We need the hook that cocks a throwing arm and lets it go, once per turn of a crank.

From the crank's axis, in (forward, up):
- crank pin: on a circle of 75 mm radius, with a ball bearing 26 mm outside and 8 mm wide, which retaining compound holds in the hook
- throwing arm: hinged at (440, 15), with a 22 mm roller that rests at (297, 197) and has to come back by about 33 degrees
- fixed guide wheel: 36 mm across, at (154, 98), under the hook's shank; a second wheel, sprung, presses from above

The hook comes down over the roller, pulls with up to about 600 N, and must hold until the fixed wheel lifts it off. Then the roller has to leave at once. It runs 40 turns a minute, indoors, with little care. 1,000 a year.

Holding surely and letting go cleanly pull in opposite directions, so the hook's face is the part that needs care. It is an arc of 308 mm radius whose centre lies 21 mm off the pin. That leans it 4 degrees over the roller, so the load draws the hook shut. It ends in a point about 5 mm wide, which the roller clears at once.

The plate is 8 mm C45, as wide as the bearing, and laser-cut. The hook is induction hardened against the roller, and the bearing's seat is ground in a boss with 8 mm of wall.

The shank is straight and 24 mm deep, since both wheels run on its edges. The throat is 34 mm wide for the 22 mm roller. Behind it the back is 20 mm deep: 600 N at the point, 92 mm away, bends it with 104 MPa.

CAD program (CadQuery, mm):

```python
"""Grab arm. The hook's face is an arc that leans 4 degrees over the roller, so the roller's pull draws the hook shut. It ends in a point, which the roller clears at once.
The origin lies on the crank pin's axis; x runs along the shank to the hook, and y toward the hook's point, which is down in use."""

from math import hypot, radians, sqrt, tan
import cadquery as cq


def apart(a, b):
    return hypot(b[0] - a[0], b[1] - a[1])


BEARING_6000 = (10, 26, 8, 15.1)
GRAB_T = 8
GRAB_SEAT = BEARING_6000[1] + 0.03
GRAB_W, HOOK_REACH, HOOK_TIP, HOOK_THROAT, HOOK_W, HOOK_UNDERCUT, HOOK_POINT = 24, 303, 60, -22, 20, 4, 5


def outline(*corners, through):
    """A plate through corners (x, y), or (x, y, radius) where they are rounded; an arc through the given point closes it."""
    flat = cq.Workplane("XY").moveTo(*corners[0][:2])
    for corner in corners[1:]:
        flat = flat.lineTo(*corner[:2])
    plate = flat.threePointArc(through, corners[0][:2]).close().extrude(GRAB_T)
    for x, y, *radius in corners:
        if radius:
            plate = plate.edges("|Z").edges(cq.selectors.NearestToPointSelector((x, y, GRAB_T / 2))).fillet(radius[0])
    return plate


def chord(radius, x):
    return sqrt(radius**2 - x**2)


half, tip, centre = GRAB_W / 2, (chord(HOOK_REACH, HOOK_TIP), HOOK_TIP), (0, -HOOK_REACH * tan(radians(HOOK_UNDERCUT)))
face, back = apart(centre, tip), HOOK_THROAT - HOOK_W
throat = chord(face, HOOK_THROAT - centre[1])
middle = (HOOK_TIP + HOOK_THROAT) / 2

arm = outline(
    (throat, HOOK_THROAT, 12), (throat - 34, HOOK_THROAT, 8), (throat - 44, half, 4), (0, half), (0, -half), (throat - 72, -half, 40), (throat - 40, back, 25),
    (throat + HOOK_W, back, 25), (throat + HOOK_W, 14, 40), (tip[0] + HOOK_POINT, HOOK_TIP, 2), (*tip, 2),
    through=(chord(face, middle - centre[1]), middle),
)
arm = arm.union(cq.Workplane("XY").circle(21).extrude(GRAB_T))
arm = arm.cut(cq.Workplane("XY").circle(GRAB_SEAT / 2).extrude(GRAB_T))

result = arm
```
